A hand-worked solder paste printer is built on a folded tray of 3 mm steel, 522 mm long inside, and this sole along one side of the tray carries two levelling feet and a hinge post and ties in three cross ribs; 600 are needed a year. Measured from the inner corner between the hinge-end wall and the side wall, the M10 feet stand 45 and 505 mm along and 17 mm in, each with a 5 mm threaded boss added below, the ribs cross at 70, 280 and 370 mm, and the post stands 21 mm along and 17 mm in. The post has a 21 mm spigot with a 0.5 mm chamfer at its foot, is drawn down by an M8 screw from below and passes a 22 mm deck hole 37 mm above the sole; its foot pushes about 85 N sideways, and one levelling foot may take 170 N.

The sole has to hold threads, support ribs and give the post a true seat, all inside a welded tray. A flat plate does this, so it is laser cut from 8 mm S235, which welds readily to the tray, and is powder coated with it.

It is 521 mm long, which leaves 0.5 mm at each end to drop it in. At 80 mm wide it gives every rib a long edge to be welded to. Eight millimetres hold five turns of M10, and the boss below adds 5 mm more. The foot threads are cut after welding, through plate and boss together.

The post seat is 21.2 mm across and 1 mm deep. It is also cut after welding, by a cutter passed through the 22 mm deck hole, so welding distortion cannot put the two out of line. The spigot's chamfer leaves 0.5 mm of the seat's edge to take the side push, which is still small: 85 / (21 × 0.5) = 8 MPa. Under the seat, 7 mm of plate remains round a 9 mm hole for the M8 screw.

CAD program (build123d, mm):

```python
"""Far rail.

The tray's inner corner, at the hinge-end wall and the side wall, is at x = -325, y = 147.
x runs along the rail, away from the hinge end; y runs toward the side wall; z = 0 is the underside.
"""

from build123d import *

M4, M5, M6, M8, M10 = 4, 5, 6, 8, 10
CLEAR = {M4: 4.5, M5: 5.5, M6: 6.6, M8: 9}
BASE_L = 528
BASE_W = 300
BASE_FRONT = 200
BASE_X = BASE_FRONT - BASE_L / 2
SHEET = 3
PLATE, RAIL_W, WELD_GAP = 8, 80, 0.5  # sole rails and ribs
RAIL_Y, RAIL_WINDOW = (BASE_W - RAIL_W) / 2 - SHEET, (56, 30)  # the window is cut only in the opposite rail, side = -1
FOOT_XS, FOOT_Y = (-280, 180), 130
PAD_Y = 130
LOCK_AT = (0, -PAD_Y)
LOCK_WINDOW = (27, 17)  # also only in the opposite rail
ADJUST_X = 130
POST_X = -304
POST_Y = 130
POST_SEAT_D = 21.2
POST_SEAT = 1
side = 1

with BuildPart() as rail:
    with BuildSketch():
        with Locations((BASE_X, side * RAIL_Y)):
            Rectangle(BASE_L - 2 * (SHEET + WELD_GAP), RAIL_W)
        with Locations([(x, side * FOOT_Y) for x in FOOT_XS]):
            Circle(M10 / 2, mode=Mode.SUBTRACT)
        if side < 0:
            with Locations(LOCK_AT):
                SlotOverall(*LOCK_WINDOW, mode=Mode.SUBTRACT)
            with Locations((-ADJUST_X, -RAIL_Y), (ADJUST_X, -RAIL_Y)):
                SlotOverall(*RAIL_WINDOW, rotation=90, mode=Mode.SUBTRACT)
    extrude(amount=PLATE)
    with Locations((POST_X, side * POST_Y, PLATE)):
        CounterBoreHole(CLEAR[M8] / 2, POST_SEAT_D / 2, POST_SEAT)

result = rail.part
```
